Each of two opposed pistons turns a common pinion by a quarter turn. Make 8,000 a year. Our anodising line doesn't take castings.

Datum: pinion axis on the cylinder axis, piston at its inward end.
- Cylinder: 63 mm bore, with full diameter to x = 61. Beyond x = 63 a cap leaves a hollow 53 mm wide to x = 80.
- Pinion: module 1.5, 16 teeth, 20 degrees, 26 mm long. It meets this piston at y = -12.
- Travel: 18.85 mm outward, plus 1 mm of trim at each end.
- The opposite piston's head starts at x = -26.
- Above and below the pinion, keep the teeth between z = -21 and 18.
- Air at up to 8 bar on either side: 2.5 kN, reversing from stroke to stroke, 73,000 strokes.
- Fitted parts: O-ring 57.5 x 3; plastic band 3 x 1.4; plastic guide 18 mm long behind the teeth at x = -10, with a 2.6 mm peg.

Head and rack in one die casting save a joint that would see reversing load. The head is then turned and the teeth cut. It stays bare, so the 62.5 mm head runs on its band and never needs to touch the bore.

The O-ring groove is 57.7 mm across, which squeezes the cord by about 12%. The crown is only 4.5 mm thick to cast evenly. A 40 mm hollow spigot stiffens it and gives the chuck a grip.

The rack is 33 mm wide. A central web and two 5 mm cheeks stiffen its back without a thick lump. It blends into the head with a 3 mm fillet, as that corner sees the full reversing load. At 8 bar the teeth push the rack away from the pinion with 2,494 x tan 20° = 908 N. On the inward stroke the air also tilts the rack towards the bore, as the teeth lie 12 mm off the axis. Taken about the band, 40 mm from the guide, the two load the guide with up to (908 x 49 + 2,494 x 12) / 40 = 1,860 N. That is about 23 N/mm² on the web under it, a third of the yield strength of acetal. A notch in the web holds the guide, near the middle of the pinion's path along the rack.

The model, in FreeCAD:

```python
"""Piston; x = 0 is the inner face of its head, 26 mm outward from the pinion's axis."""

from math import pi, radians, sin, tan

import FreeCAD as App
import Part
from FreeCAD import Vector

DRILL_POINT = tan(radians(31))
X, Y, Z = Vector(1, 0, 0), Vector(0, 1, 0), Vector(0, 0, 1)
BORE = 63
MODULE = 1.5
TEETH = 16
PRESSURE_ANGLE = radians(20)
BACKLASH = 0.1
PITCH_R = MODULE * TEETH / 2
PISTON_X, PISTON_D, HEAD_L, CROWN_T, SKIRT_R = 26, 62.5, 15, 4.5, 25.5
SPIGOT_D, SPIGOT_WALL, SPIGOT_L = 40, 3.5, 27
BAND_ROOM = 1.5
BAND_GROOVE = 3.15
BAND_X = 2.5
PISTON_SEAL_X = 10.5
PISTON_SEAL_D = 57.7
PISTON_GROOVE = 4
RACK_L, RACK_W, RACK_BACK, RACK_RUNOUT, RACK_DRAFT, WEB_T, WEB_Y = 49.5, 33, 16, 9, 0.7, 5.6, 30.2
CHEEK_T, CHEEK_Y, FLUTE_R, RACK_BLEND = 5, 26, 3.2, 3  # a rib along each edge of the rack's back; fillets between the ribs, and to the head
RACK_GAPS = [k * pi * MODULE - PISTON_X for k in range(-5, 3)]
GUIDE_X = -36
GUIDE_Y = 27.8
NOTCH_L = 18.3
PEG_D = 2.5
PEG_L = 4


def outline(corners, u_axis, v_axis):
    """A closed wire from corners (u, v) or (u, v, radius)."""
    points = [u_axis * c[0] + v_axis * c[1] for c in corners]
    bends = []
    for i, (corner, point) in enumerate(zip(corners, points)):
        if len(corner) == 2:
            bends.append([point])
            continue
        radius = corner[2]
        back = (points[i - 1] - point).normalize()
        ahead = (points[(i + 1) % len(points)] - point).normalize()
        half = back.getAngle(ahead) / 2
        reach = radius / tan(half)
        middle = point + (back + ahead).normalize() * (radius / sin(half) - radius)
        bends.append([point + back * reach, middle, point + ahead * reach])
    edges = []
    for bend, following in zip(bends, bends[1:] + bends[:1]):
        if len(bend) == 3:
            edges.append(Part.Arc(*bend).toShape())
        edges.append(Part.makeLine(bend[-1], following[0]))
    return Part.Wire(edges)


def groove(root_d, outside_d, middle, width):
    """The corners of a groove in a rising profile."""
    return [(outside_d / 2, middle - width / 2), (root_d / 2, middle - width / 2), (root_d / 2, middle + width / 2), (outside_d / 2, middle + width / 2)]


def rack_section(inset):
    """The rack's outline across X, drawn in by the draft's inset."""
    face, w, web = PITCH_R - MODULE - 0.9 + inset, RACK_W / 2 - inset, WEB_T / 2 - inset
    back, cheek = -RACK_BACK + inset, RACK_W / 2 - CHEEK_T + inset
    side = [(-face, w, 1.5 - inset), (-CHEEK_Y + inset, w, 1.5 - inset), (-CHEEK_Y + inset, cheek, 1.5 - inset),
            (back, cheek, FLUTE_R + inset), (back, web, FLUTE_R + inset), (-WEB_Y + inset, web, 1.2 - inset)]
    return outline(side + [(y, -z, blend) for y, z, blend in reversed(side)], Y, Z)


def piston_form(rim):
    """A head with that rim, cored round a spigot for the chuck, and a rack that a web and two cheeks stiffen."""
    r, low, high = SPIGOT_D / 2, (HEAD_L - CROWN_T) * tan(radians(3)), (SPIGOT_L - CROWN_T) * tan(radians(1.5))
    end = rack_section(RACK_L * tan(radians(RACK_DRAFT)))
    end.translate(Vector(-RACK_L, 0, 0))
    rack = Part.makeLoft([rack_section(0), end], True, True)
    form = Part.makeCylinder(BORE, CROWN_T, Vector(0, 0, 0), X).fuse(rack).removeSplitter()
    root = [e for e in form.Edges if abs(e.CenterOfMass.x) < 1e-4 and e.BoundBox.YMax < 0]
    form = form.makeFillet(RACK_BLEND, root)
    form = form.common(Part.makeCylinder(rim[0][0], RACK_L, Vector(-RACK_L, 0, 0), X))  # the fillet runs out at the rim
    profile = outline([(0, 0), *rim, (SKIRT_R + low, HEAD_L), (SKIRT_R, CROWN_T, 1.5), (r + high, CROWN_T, 1.5), (r, SPIGOT_L),
                       (r - SPIGOT_WALL + high, SPIGOT_L), (r - SPIGOT_WALL - high, CROWN_T, 1.5), (0, CROWN_T)], Y, X)
    head = Part.Face(profile).revolve(Vector(0, 0, 0), X, 360)
    return form.fuse(head).removeSplitter()


# It runs greased and bare, as A380 isn't anodised here
r, tip, slope = PISTON_D / 2, PITCH_R - MODULE, tan(PRESSURE_ANGLE)
gap = pi * MODULE / 4 + BACKLASH / 2
piston = piston_form([(r, 0), *groove(BORE - 2 * BAND_ROOM, PISTON_D, BAND_X + BAND_GROOVE / 2, BAND_GROOVE),
                      *groove(PISTON_SEAL_D, PISTON_D, PISTON_SEAL_X, PISTON_GROOVE), (r, HEAD_L)])
piston = piston.cut(Part.makeBox(RACK_L, tip, 2 * RACK_W, Vector(-RACK_RUNOUT - RACK_L, -tip, -RACK_W)))
piston = piston.cut(Part.makeBox(NOTCH_L, 5, RACK_W, Vector(GUIDE_X - NOTCH_L / 2, -GUIDE_Y - 5, -RACK_W / 2)))

depth = PEG_L + 1
piston = piston.cut(Part.makeCylinder(PEG_D / 2, depth + 1, Vector(GUIDE_X, -GUIDE_Y - 1, 0), Y))
piston = piston.cut(Part.makeCone(PEG_D / 2, 0, PEG_D / 2 * DRILL_POINT, Vector(GUIDE_X, -GUIDE_Y + depth, 0), Y))

low, high = gap - 1.25 * MODULE * slope, gap + MODULE * slope
root_y, tip_y = -PITCH_R - 1.25 * MODULE, -PITCH_R + MODULE
for x in RACK_GAPS:
    tooth_gap = outline([(x - low, root_y), (x + low, root_y), (x + high, tip_y), (x - high, tip_y)], X, Y)
    tooth_gap.translate(Vector(0, 0, -RACK_W))
    piston = piston.cut(Part.Face(tooth_gap).extrude(Vector(0, 0, 2 * RACK_W)))

result = piston.removeSplitter()
Part.show(result)
```
